This body carries the striking faces of a bass drum beater. Datum: the top end of the 6.35 mm steel rod, on its axis.

A rubber sleeve, 8.8 mm outside, is bonded round the rod from 6 to 29 mm below the datum, and it alone should carry the head, to soften the blow. If the bond ever fails the head must not fly off: a 2 mm pin, 16 mm long, is pressed across the rod 3.5 mm below its end.

Two felts, 33 × 25 mm, are glued on, one toward the drum and one at the back, so that the player can turn the rod and change the sound. Four M6 × 12 brass screws serve as removable weights, fitted from above.

A second beater swings 58 mm to the side. The head strikes several times a second and can be pressed on the drum with about 57 N. 6,000 a year.

Light, tough and full of holes, this is a moulding: PA6 with 30% glass, black. An 8.8 mm bore takes the rubber sleeve and stops under a closed cap.

The pin's hole is 3.5 mm, so the 2 mm pin has 0.75 mm all round. At rest it touches nothing and the rubber carries the head; if the bond fails, the pin catches the head.

Two flat seats, 10 mm in front of the rod's axis and 12 mm behind it, take the felts. They lean 1 degree, which is the mould's draft. The sides stand out past the felts to about 45 mm overall, leaving some 12 mm to the other beater.

Four M6 threads lie 6 mm off centre each way, so the weights surround the rod evenly. Pockets cored from below keep the walls from getting thick. The weight threads are tapped and the pin hole drilled after moulding.

The part in FreeCAD (millimetres):

```python
"""Beater head."""

import math
import FreeCAD as App
import Part
from FreeCAD import Vector

PITCH = {4: 0.7, 5: 0.8, 6: 1}
HEAD_D, HEAD_CAP, HEAD_L, HEAD_FRONT, HEAD_REAR, WEIGHT_AT, HEAD_DRAFT = 32, 5, 29, 10, 12, 6, 1
FELT_W = 33
DAMPER_D = 8.8
HEAD_PIN = 2
HEAD_PIN_Z = -3.5


def mirrored(half):
    return half + [(-x, *rest) for x, *rest in reversed(half) if x]


def outline(points, inset=0):
    """A polygon, counterclockwise; a third number rounds that corner."""
    corners = []
    for i, (x, y, *radius) in enumerate(points):
        here = Vector(x, y, 0)
        u = (here - Vector(*points[i - 1][:2], 0)).normalize()
        v = (Vector(*points(i + 1)[:2], 0) - here).normalize() if callable(points) else (
            Vector(*points[(i + 1) % len(points)][:2], 0) - here
        ).normalize()
        turn = math.atan2(u.cross(v).z, u.dot(v))
        here = here + (v - u) * (inset / math.sin(turn))
        if radius:
            r = radius[0] - math.copysign(inset, turn)
            t = r * math.tan(abs(turn) / 2)
            middle = here + (v - u).normalize() * (r / math.cos(turn / 2) - r)
            corners.append([here - u * t, middle, here + v * t])
        else:
            corners.append([here])

    edges = []
    for i, corner in enumerate(corners):
        if len(corner) == 3:
            edges.append(Part.Arc(*corner).toShape())
        edges.append(Part.LineSegment(corner[-1], corners[(i + 1) % len(corners)][0]).toShape())
    return Part.Wire(edges)


def drafted(points, height, draft):
    """An outline drawn out along z, narrowing by the draft angle."""
    end = outline(points, abs(height) * math.tan(math.radians(draft)))
    end.translate(Vector(0, 0, height))
    return Part.makeLoft([outline(points), end], True, True)


def core(at, along, d, depth, draft):
    """The tapered pin that leaves a hole in a casting or moulding."""
    return Part.makeCone(d / 2, d / 2 - depth * math.tan(math.radians(draft)), depth, Vector(*at), Vector(*along))


WEIGHTS = [(s * WEIGHT_AT, t * WEIGHT_AT) for s in (1, -1) for t in (1, -1)]


def head_moulding():
    wing = FELT_W / 2 + 0.2
    head = drafted(
        mirrored([(wing, -HEAD_REAR), (wing, -14.5, 0.8), (wing + 4, -14, 2), (wing + 6.5, 0, 30), (wing + 4, 14, 2), (wing, 14.5, 0.8), (wing, HEAD_FRONT)]),
        -HEAD_L,
        HEAD_DRAFT,
    )

    plate = drafted(mirrored([(wing + 2, -9, 2), (wing + 3.5, 0, 20), (wing + 2, 9, 2)]), 1.5, 30)
    head = head.fuse(plate)

    bulge = (1.6 - math.sqrt(1.6**2 - 1.5**2 / 2)) / math.sqrt(2)
    rim = Part.Arc(
        Vector(HEAD_D / 2 - 0.1, 0, HEAD_CAP - 1.5),
        Vector(HEAD_D / 2 - 0.85 + bulge, 0, HEAD_CAP - 0.75 + bulge),
        Vector(HEAD_D / 2 - 1.6, 0, HEAD_CAP),
    ).toShape()
    below = Part.makePolygon([Vector(0, 0, 0), Vector(HEAD_D / 2, 0, 0), Vector(HEAD_D / 2 - 0.1, 0, HEAD_CAP - 1.5)])
    above = Part.makePolygon([
        Vector(HEAD_D / 2 - 1.6, 0, HEAD_CAP),
        Vector(HEAD_D / 2 - 2.5, 0, HEAD_CAP),
        Vector(HEAD_D / 2 - 3.5, 0, HEAD_CAP - 1),
        Vector(0, 0, HEAD_CAP - 1),
        Vector(0, 0, 0),
    ])
    profile = Part.Face(Part.Wire(below.Edges + [rim] + above.Edges))
    cap = profile.revolve(Vector(0, 0, 0), Vector(0, 0, 1), 360)
    head = head.fuse(cap).removeSplitter()

    # cored
    # the inner corners start all but sharp and open out with the draft
    side = [
        (6.25, -1.6, 1.2), (11, -1.6, 0.005), (11, -7, 2), (19, -7, 2),
        (19, 7, 2), (11, 7, 2), (11, 1.6, 0.005), (6.25, 1.6, 1.2),
    ]
    slot = [(6.25, -1.6, 1.2), (14.25, -1.6, 1.2), (14.25, 1.6, 1.2), (6.25, 1.6, 1.2)]
    for points, angle in ((side, 0), (slot, 90), (side, 180), (slot, 270)):
        pocket = drafted(points, HEAD_L - 1, 0.6)
        pocket.rotate(Vector(0, 0, 0), Vector(0, 0, 1), angle)
        pocket.translate(Vector(0, 0, -HEAD_L))
        head = head.cut(pocket)
    head = head.cut(core((0, 0, -HEAD_L), (0, 0, 1), DAMPER_D, HEAD_L + 1, 0.5))
    for x, y in WEIGHTS:
        head = head.cut(core((x, y, -HEAD_L), (0, 0, 1), 4.6, HEAD_L, 0.5))
    return head


def tapped(size, depth):
    """The cutter for a tapped hole that goes down from the origin."""
    r = (size - PITCH[size]) / 2
    drilled = depth + 3 * PITCH[size]
    points = [(0, 0), (size / 2, 0), (size / 2, -depth), (r, -depth), (r, -drilled), (0, -drilled - 0.6 * r), (0, 0)]
    profile = Part.Face(Part.makePolygon([Vector(x, 0, z) for x, z in points]))
    return profile.revolve(Vector(0, 0, 0), Vector(0, 0, 1), 360)


result = head_moulding()
for x, y in WEIGHTS:
    result = result.cut(tapped(6, 14).translated(Vector(x, y, HEAD_CAP - 1)))
result = result.cut(
    Part.makeCylinder(
        (HEAD_PIN + 1.5) / 2,
        HEAD_FRONT + HEAD_REAR + 1,
        Vector(0, HEAD_FRONT, HEAD_PIN_Z),
        Vector(0, -1, 0),
    )
).removeSplitter()
Part.show(result)
```
